Between a robot's deck and the cabinet above it, a shelf is needed that covers the cables and takes small instruments, and that survives a hand leaning on it with 200 N. It rests on two rails, 30 mm wide, with their middles at y = -110 and 110 and M6 fixings possible anywhere along them, and on two props with M5 threads at x = 2, y = -142 and 142; a cable in a grommet for a 24 mm hole comes up at x = 54, y = 76. Frame posts limit it to 150 mm either side of y = 0, other equipment limits it to x = -101 and x = 192, and 30 are made a year.

A flat sheet is enough here, because the rails already supply the stiffness. I laser-cut it from 3 mm aluminium 5052-H32, with every hole in the same cut, and tumble it so that the edges are safe to reach across.

The clear span between the rails is 190 mm. A 200 N hand in the middle makes 9,500 N mm on a section modulus of 253 x 3²/6 = 380 mm³, or 25 MPa, and the sheet bends about 0.7 mm. No folded edge is needed.

It measures 253 x 296 mm, from x = -88 to 165, which leaves 2 mm to the posts at each side. The two outer edges overhang the rails by 23 mm, and a prop holds up each of them.

Four 6.6 mm holes over the rails take the M6 screws, two of 5.5 mm meet the props, and the 24 mm hole takes the grommet. The corners have a 4 mm radius.

The model, in FreeCAD:

```python
"""Tray."""

import FreeCAD as App
import Part
from FreeCAD import Vector

CLEAR = {3: 3.4, 4: 4.5, 5: 5.5, 6: 6.6, 8: 9}  # clearance holes, ISO 273


def corners(dx, dy, centre=(0, 0)):
    return [(centre[0] + i * dx, centre[1] + j * dy) for i in (1, -1) for j in (1, -1)]


def span(size, middle=0):
    return middle - size / 2, middle + size / 2


TRUNK_AT = (54, 76)
CABLE_HOLE = 24
DECK_RAIL_Y = 110
TRAY_X = (-88, 165)
TRAY_W = 296
TRAY_T = 3
TRAY_SCREWS, TRAY_PROPS = corners(78, DECK_RAIL_Y, (27, 0)), [(2, y) for y in span(TRAY_W - 12)]


def holes(d, depth, *points):
    return [Part.makeCylinder(d / 2, depth, Vector(x, y, 0)) for x, y in points]


tray = Part.makeBox(TRAY_X[1] - TRAY_X[0], TRAY_W, TRAY_T, Vector(TRAY_X[0], -TRAY_W / 2, 0))
tray = tray.makeFillet(4, [e for e in tray.Edges if e.BoundBox.ZLength > TRAY_T / 2])
tray = tray.cut(
    holes(CLEAR[6], TRAY_T, *TRAY_SCREWS)
    + holes(CLEAR[5], TRAY_T, *TRAY_PROPS)
    + holes(CABLE_HOLE, TRAY_T, TRUNK_AT)
)

result = tray
Part.show(result)
```
